When the first bone of a robot finger bends, a small link makes the second bone bend as well. The link runs inside the first bone.

What it has to fit:
- two steel pins of 2 mm, 34.97 mm apart, on which it turns at every grip;
- a channel 1.9 mm deep, with 5.4 mm of width round each pin and along the line between them;
- a tongue of the next bone that slides past one face.

It pushes and pulls with up to 100 N. The distance between the pins sets how far the finger closes, so the holes must be true. Hands sweat and get wiped, and nobody will oil it. The yearly need is 800.

A channel of 1.9 mm leaves room for 1.5 mm sheet with a little play on each face. The eyes are 4.8 mm across, which gives 1.4 mm of metal round the pins and 0.3 mm of air to the channel. Between them a shank of 2.4 mm is enough: 100 N over 2.4 x 1.5 mm is 28 MPa.

Pushing is the harder case for a thin strip, so I check that it doesn't buckle. Over 35 mm Euler's formula gives about 1 kN, but that would be 290 MPa, and annealed 304 yields at about 205 MPa. Johnson's formula, which counts the yield in, gives about 600 N, six times the load. Radii of 1.5 mm lead the shank into the eyes.

It is a flat outline, so it is cut by laser from stainless 304, which needs no coating that would rub off. The holes are drilled afterwards to 2.05 mm, because a laser-cut edge is too rough and tapered for a running fit. Tumbling takes off the burrs that would scrape the tongue.

The part in CadQuery (millimetres):

```python
"""Finger link."""

import math
import cadquery as cq


def sin(degrees):
    return math.sin(math.radians(degrees))


def cos(degrees):
    return math.cos(math.radians(degrees))


def polar(r, degrees):
    return r * cos(degrees), r * sin(degrees)


BONE_LENGTH = 34
LINK_ARM = 5.5
LINK_ANGLE = -42
LINK_PIN = polar(LINK_ARM, LINK_ANGLE)
LINK_Y = (2.5, 4)
LINK_EYE = 4.8
LINK_WIDTH = 2.4

x, z = polar(LINK_ARM, 180 - LINK_ANGLE)
length = math.dist(LINK_PIN, (x, z - BONE_LENGTH))
thickness = LINK_Y[1] - LINK_Y[0]
ends = [(0, 0), (0, -length)]

link = (
    cq.Workplane("XY")
    .pushPoints(ends)
    .circle(LINK_EYE / 2)
    .extrude(thickness)
    .moveTo(0, -length / 2)
    .rect(LINK_WIDTH, length)
    .extrude(thickness)
)

# inside corners between the eyes and the bar
link = link.edges("|Z").filter(lambda e: abs(e.Center().x) < LINK_WIDTH / 2 + 0.1).fillet(1.5)

pins = cq.Workplane("XY").pushPoints(ends).circle(2.05 / 2).extrude(3)

result = link.cut(pins)
```
